Lower deck of a spraying multicopter's frame; an upper deck lies 36 mm above it. Datum: body centre, x right as seen from the front, y rear, z up. Eight arms lie at 22.5° + 45°k. 60 a year.

- Each arm: two upright clamps at radius 136 and 214, 6 mm thick, with 14 mm wide locating tabs. M3 bolts pass 19 mm either side and need threads below.
- Legs: round guides, 43.7 mm, at (±223, −14.1). Four M4 bolts each, on a 48 mm square about (±220.7, −12.7).
- Tank: M4 studs at radius 170 on the arm lines.
- Wiring board: four M3 spacers at radius 64, from 45°.
- Power socket: 16 mm radially by 34 mm, at radius 205 and 45°; M3 screws 46 mm apart.
- The body leaves radius 267 between arms.
- Loads: 430 N at a clamp; 4.2 kN outward on each leg guide in a hard landing.
- Wet, and as light as possible.

The large loads lie in the plate's own plane, so thin, strong sheet suits: 1.5 mm 7075-T6, laser-cut flat and anodised against the wet.

Each leg guide bears directly in a 44 mm hole. A 70 mm square ear surrounds it and leaves 10.7 mm outside the hole. The narrowest strip beside the hole is 11.6 mm: half of 4.2 kN over 11.6 x 1.5 mm is 121 MPa. Bending of the rim adds to that, and spots may yield in the hardest landing.

The sheet is too thin to tap for the clamp bolts, so 4.2 mm holes take self-clinching nuts, and the board's spacers use the same hole. Slots of 6.3 x 14.3 mm locate the clamp tabs.

Weight comes out where no load path runs: a 104 mm centre hole, eight 46 mm holes, a window in each of six bays, and 24 mm deep scallops in five of them. The sixth keeps its full edge to hold the power socket.

CAD program (CadQuery, mm):

```python
"""Lower plate."""

import math
import cadquery as cq

ARMS = 8
PITCH = 360 / ARMS
ARM_ANGLES = [PITCH / 2 + PITCH * k for k in range(ARMS)]
ARM_HEIGHT = 540
CLEAR = {3: 3.4, 4: 4.5}  # ISO 273 clearance holes
PLATE_T, PLATE_Z = 1.5, 18
PLATE_R = 226
CENTRE_HOLE_R = 52
BAYS = (45, 90, 135, 225, 270, 315)  # between the arms, where no leg stands
SCALLOP_R, SCALLOP_DEPTH = 70, 24
WINDOW_IN, WINDOW_OUT, WINDOW_MARGIN = 146, 190, 27
INNER_WINDOW_R, INNER_WINDOW_D = 100, 46
CLAMP_STATIONS = (136, 214)
CLAMP_T = 6
CLAMP_BOLT_Y = 19
CLAMP_TAB = 14
TAB_PLAY = 0.3
CLINCH_D = 4.2
SKID_X, SKID_Y, LEAN, RAKE = 339, -105, 13, 10
SKID_CAP_D = 38
SKID_HEIGHT = SKID_CAP_D / 2
SOCKET_BOLT_PITCH = 48
SOCKET_EAR = 70
SOCKET_X, SOCKET_Y = 2, -2  # the middle of its bolts, from the leg's axis
LOWER_SEAT_D = 44
HANGER_R = 170
HANGER_THREAD = 4
BOARD_SCREW_R = 64
INLET_BODY = (16, 34)
INLET_SCREW_Y = 23
ISOLATOR_R, ISOLATOR_ANGLE = 205, 45
SIDES = (1, -1)


def polar(radius, angle):
    return (radius * math.cos(math.radians(angle)), radius * math.sin(math.radians(angle)))


def leg_passing(side, z):
    """Where a leg's axis passes the height z."""
    rise = ARM_HEIGHT - SKID_HEIGHT + z
    x = SKID_X - rise * math.tan(math.radians(LEAN))
    y = SKID_Y + rise * math.tan(math.radians(RAKE)) / math.cos(math.radians(LEAN))
    return (side * x, y)


LEG_TOP = leg_passing(1, 0)
SOCKETS = [(s * (LEG_TOP[0] + SOCKET_X), LEG_TOP[1] + SOCKET_Y) for s in SIDES]
FRAME_SOCKET_BOLTS = [
    (sx + x * SOCKET_BOLT_PITCH / 2, sy + y * SOCKET_BOLT_PITCH / 2)
    for sx, sy in SOCKETS for x in SIDES for y in SIDES
]
HANGER_POINTS = [polar(HANGER_R, a) for a in ARM_ANGLES]
BOARD_POINTS = [polar(BOARD_SCREW_R, 45 + 90 * k) for k in range(4)]
CLAMP_POINTS = [
    polar(math.hypot(x, CLAMP_BOLT_Y), a + s * math.degrees(math.atan2(CLAMP_BOLT_Y, x)))
    for a in ARM_ANGLES for x in CLAMP_STATIONS for s in SIDES
]
LOWER_SEATS = [leg_passing(s, -(PLATE_Z + PLATE_T / 2)) for s in SIDES]


def plate_blank(windows, scallops):
    """What both frame plates share; windows and scallops: the directions between arms in which it is lightened."""
    plate = (
        cq.Workplane("XY")
        .circle(PLATE_R)
        .extrude(PLATE_T)
        .pushPoints(SOCKETS)
        .rect(SOCKET_EAR, SOCKET_EAR)
        .extrude(PLATE_T)
    )
    plate = plate.cut(
        cq.Workplane("XY")
        .pushPoints([polar(PLATE_R + SCALLOP_R - SCALLOP_DEPTH, a) for a in scallops])
        .circle(SCALLOP_R)
        .extrude(PLATE_T)
    )
    plate = (
        plate.edges("|Z")
        .filter(lambda e: math.hypot(e.Center().x, e.Center().y) > PLATE_R - 1 and abs(e.Center().y) > 1)
        .fillet(7)
    )
    near, far = (
        (x * math.sin(math.radians(PITCH / 2)) - WINDOW_MARGIN) / math.cos(math.radians(PITCH / 2))
        for x in (WINDOW_IN, WINDOW_OUT)
    )
    window = (
        cq.Workplane("XY")
        .polyline([(WINDOW_IN, -near), (WINDOW_OUT, -far), (WINDOW_OUT, far), (WINDOW_IN, near)])
        .close()
        .extrude(PLATE_T)
        .edges("|Z")
        .fillet(8)
    )
    for angle in windows:
        plate = plate.cut(window.rotate((0, 0, 0), (0, 0, 1), angle))
    return plate.cut(
        cq.Workplane("XY").pushPoints(FRAME_SOCKET_BOLTS).circle(CLEAR[4] / 2).extrude(PLATE_T)
    )


def inlet_cut_out():
    """A panel socket's opening and screw holes."""
    return (
        cq.Workplane("XY", origin=(ISOLATOR_R, 0, 0))
        .rect(INLET_BODY[0] + 0.6, INLET_BODY[1] + 0.6)
        .extrude(PLATE_T)
        .edges("|Z")
        .fillet(1)
        .union(
            cq.Workplane("XY", origin=(ISOLATOR_R, 0, 0))
            .pushPoints([(0, s * INLET_SCREW_Y) for s in SIDES])
            .circle(CLEAR[3] / 2)
            .extrude(PLATE_T)
        )
        .rotate((0, 0, 0), (0, 0, 1), ISOLATOR_ANGLE)
    )


holes = (
    cq.Workplane("XY")
    .circle(CENTRE_HOLE_R)
    .polarArray(INNER_WINDOW_R, 0, 360, ARMS)
    .circle(INNER_WINDOW_D / 2)
    .pushPoints(LOWER_SEATS)
    .circle(LOWER_SEAT_D / 2)
    .pushPoints(HANGER_POINTS)
    .circle(HANGER_THREAD / 2)
    .pushPoints([*BOARD_POINTS, *CLAMP_POINTS])
    .circle(CLINCH_D / 2)
    .extrude(PLATE_T)
)

plate = plate_blank(BAYS, [a for a in BAYS if a != ISOLATOR_ANGLE]).cut(holes)
for station in CLAMP_STATIONS:
    plate = plate.cut(
        cq.Workplane("XY")
        .polarArray(station, PITCH / 2, 360, ARMS)
        .rect(CLAMP_T + TAB_PLAY, CLAMP_TAB + TAB_PLAY)
        .extrude(PLATE_T)
    )
plate = plate.cut(inlet_cut_out())

result = plate
```
